On a field robot's steered wheel, a flat part between the turning wheel carrier and the fixed beam holds the end stops and a small amplifier.

- Datum: steering axis, and the top of the carrier's 50 mm boss.
- The boss has four M4 threads on a 38 mm circle, at 45° to straight ahead.
- A 20 mm kingpin passes through. Its 26 mm collar rests on the part, 6 mm above the boss.
- A fixed 50 mm housing begins 7 mm above the boss. The 35 mm wide beam, running sideways from it, has its underside at 11 mm.
- Steering travel is 45° each way. Positive stops must act between 46° and 50°, if the actuator's limit switches fail: about 23 N m.
- An amplifier, 50 mm long and 18 mm wide, hangs underneath, 42 mm ahead of the axis. Its two M3 threads are 30 mm apart across the robot.
- Mud and stones. Make two a year.

The kingpin's collar fixes the thickness at 6 mm, and everything else lies in plan. So this is a laser-cut plate in 6061-T6, with its holes drilled and sunk in a jig. The fixed housing passes 1 mm above it, so the four M4 screws are countersunk.

The stops are two 6 mm spring pins pressed in 31 mm before and behind the axis. There they clear the 25 mm radius of the housing by 3 mm. Each meets the beam when its centre is 17.5 + 3 = 20.5 mm from the beam's middle: arccos(20.5 / 31) = 48.6°. The arm is then 23 mm, so 23 N m presses the pin with about 1 kN.

In front the plate reaches 52 mm, which covers the amplifier and shields it from above. It is 54 mm wide, 2 mm more than the boss on each side. The centre hole has 0.5 mm of play, since the kingpin is located in the boss.

The model, in FreeCAD:

```python
"""Knuckle plate."""

import math

import FreeCAD as App
import Part
from FreeCAD import Vector

CLEARANCE = {2: 2.4, 2.5: 2.9, 3: 3.4, 4: 4.5, 5: 5.5, 6: 6.6, 8: 9}  # ISO 273 medium
SUNK_HEAD = 2.24  # ISO 10642, in diameters
DOWN = Vector(0, 0, -1)
SIDES = (-1, 1)  # along x the robot's right, then its left; along y its front, then its rear
KINGPIN_HOUSING_D = 50
KINGPIN_BEARING = (20, 42, 12)  # 7004 B, a pair back to back
PLATE_T = 6
PLATE_PCD = 38
STOP_PIN_D, STOP_PIN_Y = 6, 31  # they meet the beam beyond the actuator's limit switches
LOAD_AMP_Y = -42
LOAD_AMP_SCREW = 15


def circle(pcd, count, z=0, start=0):
    return [Vector(*polar(pcd / 2, start + k * 360 / count), z) for k in range(count)]


def polar(r, angle):
    return r * math.cos(math.radians(angle)), r * math.sin(math.radians(angle))


def drilled(places, d, depth):
    """Tools for plain holes, down from each place."""
    return [Part.makeCylinder(d / 2, depth, place, DOWN) for place in places]


def clearance(places, size, depth):
    return drilled(places, CLEARANCE[size], depth)


def countersunk(places, size, depth):
    head, d = round(SUNK_HEAD * size + 0.2, 1), CLEARANCE[size]
    sink = (head - d) / 2
    tools = []
    for place in places:
        cone = Part.makeCone(head / 2, d / 2, sink, place, DOWN)
        shank = Part.makeCylinder(d / 2, depth - sink, place + DOWN * sink, DOWN)
        tools.append(cone.fuse(shank))
    return tools


front, rear = LOAD_AMP_Y - 10, STOP_PIN_Y + 1.5 * STOP_PIN_D
width = KINGPIN_HOUSING_D + 4

plate = Part.makeBox(width, rear - front, PLATE_T, Vector(-width / 2, front, 0))
corners = [e for e in plate.Edges if e.BoundBox.ZLength > PLATE_T / 2]
plate = plate.makeFillet(6, corners)

tools = [Part.makeCylinder(KINGPIN_BEARING[0] / 2 + 0.25, PLATE_T)]
tools += countersunk(circle(PLATE_PCD, 4, PLATE_T, 45), 4, PLATE_T)
tools += drilled([Vector(0, s * STOP_PIN_Y, PLATE_T) for s in SIDES], STOP_PIN_D, PLATE_T)
tools += clearance([Vector(s * LOAD_AMP_SCREW, LOAD_AMP_Y, PLATE_T) for s in SIDES], 3, PLATE_T)

result = plate.cut(tools).removeSplitter()
Part.show(result)
```
